- Joins a robot's wrist yoke to the reducer that bends it. Datum: the bend axis and the yoke's joint face, in mm; the tool lies toward −z, and x runs to the right as seen from outside.
- Reducer output: 104 across, its end face 19 beyond the joint face, ten M10 threads on an 80 circle, the first at (40, 0), and one 8 mm dowel at (−24, 0), standing 11 proud.
- The reducer's case stands still: 130 across, reaching 13 beyond the joint face.
- Yoke: M10 threads at (±50, −117) and (±42, −153); 8 mm dowels at (±56, −136), standing 9 proud.
- Neck, which stands still: its end face lies 5 short of the joint face and has a radial zero notch, 6 wide, at its 170 mm rim. With the wrist straight that notch is at (−85, 0), and a gauge blade must enter it and a like notch in this part.
- Torque: 1,030 N m at peak. The reducer joint must not slip below twice that.
- An 8 mm air hose is clipped to the outer face near (0, −75).
- It hangs at the end of a 2.3 m arm, so mass counts.
- 120 a year.

Mass at the end of the arm rules out steel, so this is a 36 mm plate of 6061-T6. At 120 a year it is milled, with the reducer's pilot and the dowels' hole and slots cut in one set-up.

The inner side is stepped. A 134 mm recess, 15 mm deep, clears the standing case by 2 mm all round. Beyond it a 104 mm pilot, 4 mm deep, centres the output.

Ten M10 screws at 38 kN hold 10 × 38 × 0.15 × 40 mm = 2,280 N m by friction, above the 2,060 asked. Bare 16 mm heads would press the aluminium with about 360 MPa, more than it bears. The 21 mm counterbores take 20 mm washers, which bring it down to 175.

The four yoke screws, at the same 38 kN, need the same washers. The usual 18 mm counterbore has no room for them, and bare heads would again press about 360 MPa. So these four counterbores are 21 mm wide too, and 14 mm deep, which sinks the heads 2 mm below the outer face.

One yoke dowel has a round hole. The other, and the reducer's, enter slots 1 mm longer than wide, which fix the angle without fighting the first hole or the pilot.

CAD program (CadQuery, mm):

```python
"""Far cheek. 
z = 0 is the yoke's joint face, and +z points out of the yoke; the brief's z is y here, so the tool lies toward -y.
Ten M10 at 38 kN hold 2280 N m by friction, more than twice the peak torque, and their washers press the seats with 175 MPa."""

import math
import cadquery as cq

PITCH = {3: 0.5, 4: 0.7, 5: 0.8, 6: 1, 8: 1.25, 10: 1.5, 12: 1.75, 16: 2}
CLEARANCE = {3: 3.4, 4: 4.5, 5: 5.5, 6: 6.6, 8: 9, 10: 11, 12: 13.5, 16: 17.5}  # ISO 273 medium
TAP_DRILL = {3: 2.5, 4: 3.3, 5: 4.2, 6: 5, 8: 6.8, 10: 8.5, 12: 10.2, 16: 14}
DRILL_POINT = 140
LEAD_IN = 0.5
PIN_D = 8
PIN_ROOM = 12
PIN_SLOT = 1  # a dowel beside a pilot or a first dowel enters a slot that points at it, so much longer than wide
PIN_DRILL = 7.8
ZERO_NOTCH, AXIS_NOTCH_LENGTH = 6, 30  # a gauge blade enters two notches when their axis stands at zero
REDUCER_PILOT, REDUCER_BODY, REDUCER_OUTPUT, REDUCER_FACE = 130, 36, 104, 42  # size 42
REDUCER_PIN = 24  # the dowel's distance from the axis
OUTPUT_BOLTS_N, OUTPUT_BOLTS_PCD, OUTPUT_BOLTS_M = 10, 80, 10  # count, diameter, thread
HOSE_CLIP_THREAD = 9
HEAD_DRUM_R = 85
BEND_SEAT = 76
CHEEK_FOOT, CHEEK_HALF, CHEEK_WAIST = -177, 74, 68
YOKE_FAR = 99
COVER_EDGE = 4
FAR_CHEEK_T, CHEEK_SCREW_SEAT, CHEEK_WASHER_D, CHEEK_CLIP_Z = 36, 14, 20, -75
CHEEK_SCREWS, CHEEK_PINS = [(s * x, z) for s in (-1, 1) for x, z in ((50, -117), (42, -153))], [(-56, -136), (56, -136)]


def spun(*corners):
    """A solid of revolution about z from its half section (r, z)."""
    return cq.Workplane("XZ").polyline(corners).close().revolve(360, (0, 0), (0, 1))


def tapped(m, depth):
    """A blind thread, with the tap drill's run-out and point."""
    r, floor = TAP_DRILL[m] / 2, depth + 3 * PITCH[m]
    return spun((0, 0), (m / 2, 0), (m / 2, -depth), (r, -depth), (r, -floor), (0, -floor - r / math.tan(math.radians(DRILL_POINT / 2))))


def pin_slot(x, y, z):
    """Fits a dowel across y, and leaves it room along x."""
    return cq.Workplane("XY", origin=(x, y, z)).slot2D(PIN_D + PIN_SLOT, PIN_D).extrude(PIN_ROOM)


CHEEK_SEAT = 5
CHEEK_RECESS, CHEEK_PILOT = BEND_SEAT + REDUCER_BODY + 2 - YOKE_FAR, BEND_SEAT + REDUCER_FACE - YOKE_FAR

# the outline's rounded corners (x, y, r), below the half round of the head
corners = [(-HEAD_DRUM_R, -14, 80), (-CHEEK_WAIST - 1, -92, 120), (-CHEEK_HALF, CHEEK_FOOT, 52), (CHEEK_HALF, CHEEK_FOOT, 52),
           (CHEEK_WAIST + 1, -92, 120), (HEAD_DRUM_R, -14, 80)]
cheek = (
    cq.Workplane("XY")
    .moveTo(HEAD_DRUM_R, 0)
    .threePointArc((0, HEAD_DRUM_R), (-HEAD_DRUM_R, 0))
    .polyline([(x, y) for x, y, r in corners], includeCurrent=True)
    .close()
    .extrude(FAR_CHEEK_T)
)
for x, y, r in corners:
    cheek = cheek.edges(cq.selectors.NearestToPointSelector((x, y, FAR_CHEEK_T / 2))).fillet(r)
cheek = cheek.faces(">Z").edges().fillet(COVER_EDGE)

# the reducer's recess, and its output's seat with a lead-in
recess_r, seat_r = REDUCER_PILOT / 2 + 2, REDUCER_OUTPUT / 2
cheek = cheek.cut(spun((0, 0), (recess_r, 0), (recess_r, CHEEK_RECESS), (seat_r + LEAD_IN, CHEEK_RECESS),
                       (seat_r, CHEEK_RECESS + LEAD_IN), (seat_r, CHEEK_PILOT), (0, CHEEK_PILOT)))

cheek = (
    cheek.faces(">Z").workplane(origin=(0, 0, 0))
    .polarArray(OUTPUT_BOLTS_PCD / 2, 0, 360, OUTPUT_BOLTS_N)
    .cboreHole(CLEARANCE[OUTPUT_BOLTS_M], CHEEK_WASHER_D + 1, CHEEK_SEAT)
)
cheek = cheek.cut(pin_slot(-REDUCER_PIN, 0, CHEEK_PILOT))
cheek = cheek.cut(tapped(5, HOSE_CLIP_THREAD).translate((0, CHEEK_CLIP_Z, FAR_CHEEK_T)))
cheek = cheek.cut(
    cq.Workplane("XY", origin=(-HEAD_DRUM_R, 0, 0)).slot2D(AXIS_NOTCH_LENGTH, ZERO_NOTCH).extrude(ZERO_NOTCH / 2)
)

cheek = (
    cheek.faces(">Z").workplane(origin=(0, 0, 0))
    .pushPoints(CHEEK_SCREWS)
    .cboreHole(CLEARANCE[10], CHEEK_WASHER_D + 1, CHEEK_SCREW_SEAT)  # the yoke's screws have the same washers
)
for size, pin in zip((PIN_D, PIN_DRILL), CHEEK_PINS):
    cheek = cheek.faces(">Z").workplane(origin=(0, 0, 0)).pushPoints([pin]).hole(size)
cheek = cheek.cut(pin_slot(*CHEEK_PINS[1], 0))

result = cheek
```
